Two shoes slide on a 20 mm rod under a robot's turning arm, with a shock absorber between them; design the one that the absorber's 25 mm button presses on. Take x outward from the swing axis and z up from the column's cap. The rod lies at x 120, z 58, across the radius. A roof spans x 66 to 136 at z 74. Ears 116 mm apart end the slide, and the shoes, equally long, must meet after 24 mm. The button is centred at x 88, z 50.

A fixed 20 mm post, top at z 24, stands at radius 88, opposite the shoes at mid-swing. It must strike only beyond ±135°, with up to 9.2 kN, and push the shoe inward. An inductive sensor faces up at x 88, z 5. Fixed parts reach radius 73 below z 26, with screw heads on top out to radius 67.5 and up to z 32, and a turning ring reaches radius 64 near the roof. Make 200 a year, for oily air.

Length follows from the slide: (116 − 24)/2 = 46 mm. The post pushes a toe up to 61 mm from the rod's axis, which tries to jam the shoe. It slides as long as friction is under 46/(2 x 61) = 0.38; greased steel is near 0.1. The bore has 0.06 mm of play, and a flat top 0.2 mm under the roof keeps the shoe from turning.

The toe is only 21 mm long, at the inner end. At the full 46 mm its inner corner would catch the post at about 138° and be pushed outward instead of along the rod; as it is, the post meets the toe's end face at about 151°. Its root is 46 x 21 mm and sees at most 63 MPa of bending. Its foot is drawn 1 mm above the sensor, which needs steel to see. The shoe's own weight turns it on the rod until its top's outer edge, 16 mm outside the rod's axis, meets the roof; over the sensor, 32 mm inside the axis, the foot then sinks by 0.2 x 32/16 = 0.4 mm. With the bore's play, about 0.5 mm is left, and the foot still passes clear.

The inner side steps from x 75 up to x 66 to clear both rings by 2 mm. C45 is milled in two set-ups, the bore and the back in the first, then tumbled and zinc plated.

CAD program (FreeCAD, mm):

```python
"""Stop shoe. The absorber's button bears on its inner face."""

import FreeCAD as App
import Part
from FreeCAD import Vector

LEAD_IN = 0.5
RUNNING_PLAY = 0.06
ADAPTER_H = 26
REDUCER_FLANGE = 10
REDUCER_H = 52
REDUCER_Z = ADAPTER_H - REDUCER_FLANGE
RING_H = 21
RING_Z = REDUCER_Z + REDUCER_H
DOG_X = (66, 136)
DOG_H = 60
DOG_ROOF = 15
DOG_TOP = RING_Z + RING_H
DOG_FOOT, DOG_CEILING = DOG_TOP - DOG_H, DOG_TOP - DOG_ROOF
SHOE_L = 46
SHOE_PLAY = 0.2
SHOE_KNEE_Z = 45
SHOE_R = 11
TOE_X, TOE_Z, TOE_L = (75, 100), 6, 21
GUIDE_SPOT = (120, 58)
GUIDE_D = 20


def seat(shape, start, direction, d, depth):
    """A bore with a lead-in."""
    bore = Part.makeCylinder(d / 2, depth, start, direction)
    lead_in = Part.makeCone(d / 2 + LEAD_IN, d / 2, LEAD_IN, start, direction)
    return shape.cut(bore).cut(lead_in)


SHOE_OUTLINE = [(TOE_X[0], TOE_Z), (TOE_X[1], TOE_Z), (DOG_X[1], SHOE_KNEE_Z), (DOG_X[1], DOG_CEILING - SHOE_PLAY), (DOG_X[0], DOG_CEILING - SHOE_PLAY),
                (DOG_X[0], DOG_FOOT + TOE_X[0] - DOG_X[0]), (TOE_X[0], DOG_FOOT)]


def shoe():
    """From its inner face, y = 0, toward -y. The roof keeps it from turning; its toe meets the post, and passes over the sensor."""
    points = [Vector(x, 0, z) for x, z in SHOE_OUTLINE]
    section = Part.Face(Part.makePolygon(points + points[:1]))
    body = section.extrude(Vector(0, -SHOE_L, 0))

    x, z = SHOE_OUTLINE[-1]
    corner = Vector(x, -SHOE_L / 2, z)
    body = body.makeFillet(SHOE_R, [e for e in body.Edges if e.CenterOfMass.distanceToPoint(corner) < 0.01])

    body = body.cut(Part.makeBox(DOG_X[1] - DOG_X[0], SHOE_L - TOE_L, DOG_FOOT - TOE_Z,
                                 Vector(DOG_X[0], -SHOE_L, TOE_Z)))

    x, z = GUIDE_SPOT
    body = seat(body, Vector(x, -SHOE_L, z), Vector(0, 1, 0), GUIDE_D + RUNNING_PLAY, SHOE_L / 2)
    body = seat(body, Vector(x, 0, z), Vector(0, -1, 0), GUIDE_D + RUNNING_PLAY, SHOE_L / 2)
    return body.removeSplitter()


result = shoe()
Part.show(result)
```
